Warm oil reaches the tall panels of a transformer's radiator through an upright riser and then a level pipe above them. This brief is for the level pipe.
- Datum: the point where the axes of riser and pipe cross. The riser comes from below, is an 88.9 tube with a 3.2 wall, and its top is cut at 45°.
- Nine panels hang from the pipe's lower half, at 45 pitch, from 70 to 430. Their heads are cut to fit 88.9, and their mouths are up to 17 wide inside.
- On top sit a vent boss, 24 across, at 160; a lifting eye, 8 thick, at 194, which takes the whole radiator of about 120 kg; and a tie lug, 6 thick, at 424.
- A flat cap, 5 thick, closes the far end. The bay ends at 470.
- Trapped air must be able to leave.
- Oil at about 100 °C and up to 0.56 bar; outdoor use.
- 1,600 a year, eight to a transformer.

With the riser cut at 45°, the simplest corner is a matching mitre on this pipe. It saves an elbow and one weld. The pipe is sawn from the riser's own size of tube, 88.9 x 3.2 in weldable S235, so the two cut faces meet all round.

The mitre makes the top line longer than the bottom one. Underneath, the tube starts 44 from the datum and the first slot at 64, which leaves almost 20 of whole tube for the corner's weld.

Nine slots, 60 across and 12 along the tube, open downward into the panels. They fit inside the 17 mouths. Together they have 9 × 689 = 6,200 mm², more than the bore's 5,350, so the oil is not held back there.

The 24 hole for the vent boss is on the top line, where air gathers.

The far end is at 465, 35 past the last panel's middle. That leaves room for the cap's weld.

The part in CadQuery (millimetres):

```python
"""Top header. The origin is the datum, z runs along the pipe to its far end, and y points up.

The constants for riser, panels, vent and end are measured from the radiator's flange, 115 before the datum.
"""

import cadquery as cq

DN80 = 88.9
PIPE_WALL = 3.2
PANEL_PITCH = 45
PANEL_FIRST = 95
SHORT_PANELS = 2
LONG_PANELS = 9
PANEL_XS = [PANEL_FIRST + k * PANEL_PITCH for k in range(SHORT_PANELS + LONG_PANELS)]
LONG_XS = PANEL_XS[SHORT_PANELS:]
HEADER_END = 580
RISER_X = 115
HEADER_SLOT = (60, 12)
VENT_PLUG_X = 275
BOSS_D = 24


def header(origin, start, end, panel_xs, side, plug_x=None):
    """Header tube along z, bay by bay, with a slot toward each panel on that side of y and a plug hole opposite."""
    stations = [start, *(x - PANEL_PITCH / 2 for x in panel_xs), panel_xs[-1] + PANEL_PITCH / 2, end]
    tube = cq.Workplane("XY")
    for a, b in zip(stations, stations[1:]):
        bay = (
            cq.Workplane("XY", origin=(0, 0, a - origin))
            .circle(DN80 / 2)
            .circle(DN80 / 2 - PIPE_WALL)
            .extrude(b - a)
        )
        tube = tube.union(bay, clean=False)
    slots = (
        cq.Workplane("XZ")
        .pushPoints([(0, x - origin) for x in panel_xs])
        .slot2D(*HEADER_SLOT)
        .extrude(-side * DN80)
    )
    tube = tube.cut(slots, clean=False)
    if plug_x:
        plug = cq.Workplane("XZ").center(0, plug_x - origin).circle(BOSS_D / 2).extrude(side * DN80)
        tube = tube.cut(plug, clean=False)
    return tube


miter = (
    cq.Workplane("YZ")
    .polyline([(-DN80, DN80), (DN80, -DN80), (DN80, -2 * DN80), (-DN80, -2 * DN80)])
    .close()
    .extrude(DN80, both=True)
)

result = header(RISER_X, RISER_X - DN80, HEADER_END, LONG_XS, -1, VENT_PLUG_X).cut(miter, clean=False)
```
